The waist drive of a robot is assembled on a bench and then lifted into the rotating turret from below. One piece must carry reducer and motor and join them to the turret.

Datum: waist axis, z 0 on the reducer's flange, z up; mm.

- Reducer below: 60 spigot pointing up, twelve screws M4 on 102.
- Turret: a 200 bore ending in a face at z 10. Eight M5 threads on 184 at 40° steps, with none at 0°; a 4 mm pin on the same circle at 140°.
- A seal fills the same bore up to z -2. Inside it stands the rim of the fixed base, 166 to 177 across at its top, which ends at z -0.5; the disc turns over it.
- The motor stand on top needs M5 threads at (43.5, -40), (71.5, -40), (47.5, 39) and (67.5, 39).
- Loads: 204 Nm peak about the axis and about 260 Nm overturning.
- Dry inside, greased below.
- 200 a year.

The task is a flat, stiff disc between two round seats, so I turn it from a sawn disc of 6061-T6 and drill it in a jig.

Its thickness is the 10 mm between the reducer's flange and the turret's face. In it the reducer's 30 mm long M4 screws get 8 mm of thread, two diameters, enough in aluminium. The outside is 199.88 mm, an easy fit in the 200 mm bore, and the 60 mm hole centres the reducer.

The seal leaves only 2 mm under the disc, and the base's rim, which reaches under the inner edge of the M5 heads, only 0.5 mm, so these heads must not stand out. They are 5 mm high and sit in counterbores of 5.2 mm, with 4.8 mm of metal left above them. Overturning adds roughly 4 x 260 / (8 x 0.184) = 710 N to the most loaded screw, which is little for an M5.

The pin's hole fixes the angle, and the missing screw at 0° leaves that side free for the motor.

CAD program (build123d, mm):

```python
"""Carrier."""

import math
from functools import cache
from typing import NamedTuple
from build123d import *

WIDE_FIT = 0.12  # comes off the spigots that enter milled seats
LEAD = 0.5  # lead-in chamfer
PITCH = {3: 0.5, 4: 0.7, 5: 0.8, 6: 1, 8: 1.25}
CLEAR = {3: 3.4, 4: 4.5, 5: 5.5, 6: 6.6, 8: 9}
HEAD = {3: 5.5, 4: 7, 5: 8.5, 6: 10, 8: 13}
DRILL_POINT, JIG_POINT = 140, 118


class Reducer(NamedTuple):
    """A strain wave unit. Lengths run from its output face toward its input."""
    flange: float
    seat: tuple  # the flange's two faces
    output: float
    cup: float  # the flexspline's diameter
    bolts: tuple  # through the flange: circle, count, thread
    taps: tuple  # in the output: circle, count, thread
    dowels: tuple  # in the output: circle, count, diameter, length
    body: float = 0  # cup type: the housing round the output bearing
    boss: tuple = ()  # the centring spigot on the input side: diameter, end
    shaft: tuple = ()  # input shaft: diameter, bore, end


HAT_25 = Reducer(110, (15, 37), 86, 62, (102, 12, 4), (77, 16, 4), (77, 1, 4, 12), boss=(80, 40))
HOLLOW_25 = HAT_25._replace(boss=(60, 44), shaft=(38, 29, 63))
CENTRES_1 = 57.5
SKIRT_SEAL = (180, 200, 7)
CARRIER_T, CARRIER_BOLTS, CARRIER_DOWEL = 10, 184, 140  # thickness, bolt circle, the dowel's angle
BRIDGE_GUIDES = [(-14, -40), (14, -40)]
BRIDGE_CLAMPS = [(-10, 39), (10, 39)]


def polar(r, angle):
    return r * math.cos(math.radians(angle)), r * math.sin(math.radians(angle))


def shifted(points, by):
    return [(p[0] + by[0], p[1] + by[1], *p[2:]) for p in points]


def circle_of(d, count, first=0):
    return [polar(d / 2, first + 360 * k / count) for k in range(count)]


def polygon(points):
    """The face within (x, y) points; a third number rounds that corner."""
    face = Face(Wire.make_polygon([(*p[:2], 0) for p in points]))
    for x, y, radius in (p for p in points if len(p) > 2):
        face = face.fillet_2d(radius, [face.vertices().sort_by_distance((x, y, 0))[0]])
    return face


def spin(profile, plane=Plane.XY, mode=Mode.ADD):
    """Revolves (r, z) points about the plane's normal."""
    revolve(plane * (Plane.XZ * polygon(profile)), Axis(plane.origin, plane.z_dir), mode=mode)


def stepped(*steps):
    """A turned contour as (r, z) points: steps of (diameter, from, to), in rising order."""
    return [point for d, start, end in steps for point in ((d / 2, start), (d / 2, end))]


def broken(profile, size=LEAD):
    """The closed profile with a chamfer on each square outside corner that has room for one."""
    area = sum(a[0] * b[1] - b[0] * a[1] for a, b in zip(profile, [*profile[1:], profile[0]]))
    points = []
    for before, here, after in zip([profile[-1], *profile], profile, [*profile[1:], profile[0]]):
        back, on = Vector(before) - Vector(here), Vector(after) - Vector(here)
        if here[0] > 0 and abs(back.dot(on)) < 1e-6 and on.cross(back).Z * area > 0 and min(back.length, on.length) > 2.5 * size:
            points += [tuple(Vector(here) + v.normalized() * size)[:2] for v in (back, on)]
        else:
            points.append(here)
    return points


def ring_profile(outside, inside, size=LEAD):
    """The section of a turned ring from its outer and its inner steps."""
    return broken(stepped(*outside) + stepped(*inside)[::-1], size)


class Holes(NamedTuple):
    """Like holes at points of a plane, drilled against its normal."""
    plane: Plane
    points: list
    d: float
    depth: float
    kind: str = "drill"  # or "tap", "ream"
    through: bool = True
    counterbore: tuple = ()  # diameter, depth
    jig: bool = False  # reamed in a jig, right down to the drill's point

    @property
    def core(self):
        return {"drill": self.d, "tap": self.d - PITCH.get(self.d, 0), "ream": round(self.d) - 0.2}[self.kind]

    @property
    def run_out(self):
        """How far the tools go past a through hole."""
        return 2 * PITCH[self.d] + 0.1 if self.kind == "tap" else 0.5

    @property
    def drilled(self):
        """How deep the drill's full diameter goes."""
        return self.depth + (0 if self.through or self.jig else {"drill": 0, "tap": 2 * PITCH.get(self.d, 0), "ream": 1}[self.kind])

    def places(self, lift=0):
        return [self.plane.location * Pos(x, y, lift) for x, y in self.points]


def tapped(plane, points, thread, depth, through=False):
    return Holes(plane, points, thread, depth, "tap", through)


def clearance(plane, points, thread, depth, sunk=0):
    return Holes(plane, points, CLEAR[thread], depth, counterbore=(HEAD[thread] + 0.5, sunk) if sunk else ())


def drill(*sets):
    """Cuts the holes; threads stand at their major diameter."""
    for holes in sets:
        r, core = holes.d / 2, holes.core / 2
        wide, sunk = holes.counterbore or (0, 0)
        points = [(0, 0.6), (wide / 2, 0.6), (wide / 2, -sunk), (r, -sunk)] if sunk else [(0, 0.6), (r, 0.6)]
        points.append((r, -holes.depth))
        if not holes.through and core < r:
            points += [(core, -depth) for depth in sorted({holes.depth, holes.drilled})]
        points.append((0, -holes.drilled - (0 if holes.through else core / math.tan(math.radians((JIG_POINT if holes.jig else DRILL_POINT) / 2)))))
        tool = Solid.revolve(Plane.XZ * polygon(points), 360, Axis.Z)
        add([tool.moved(at) for at in holes.places()], mode=Mode.SUBTRACT)


def facing(origin, normal, x_dir=(1, 0, 0)):
    return Plane(origin, x_dir, normal)


def under(z):
    """The plane at z seen from below; its y runs the other way."""
    return facing((0, 0, z), (0, 0, -1))


def flip(points):
    return [(p[0], -p[1], *p[2:]) for p in points]


def bolt_points(pattern, first=0):
    return circle_of(*pattern[:2], first)


CARRIER_SCREWS = circle_of(CARRIER_BOLTS, 9)[1:]  # the ninth place is left to the motor, and clocks the carrier
CARRIER_DOWEL_AT = polar(CARRIER_BOLTS / 2, CARRIER_DOWEL)


def turned(section, *holes):
    with BuildPart() as piece:
        spin(section)
        drill(*holes)
    return piece.part


CARRIER = ring_profile([(SKIRT_SEAL[1] - WIDE_FIT, 0, CARRIER_T)], [(HOLLOW_25.boss[0], 0, CARRIER_T)])
CARRIER_HOLES = {
    "turret": clearance(under(0), CARRIER_SCREWS, 5, CARRIER_T, 5.2),
    "reducer": tapped(under(0), bolt_points(HOLLOW_25.bolts), 4, CARRIER_T, True),
    "bridge": tapped(under(0), flip(shifted(BRIDGE_GUIDES + BRIDGE_CLAMPS, (CENTRES_1, 0))), 5, CARRIER_T, True),
    "dowel": Holes(under(0), flip([CARRIER_DOWEL_AT]), 4, CARRIER_T, "ream"),
}


@cache
def make_carrier():
    return turned(CARRIER, *CARRIER_HOLES.values())


result = make_carrier()
```
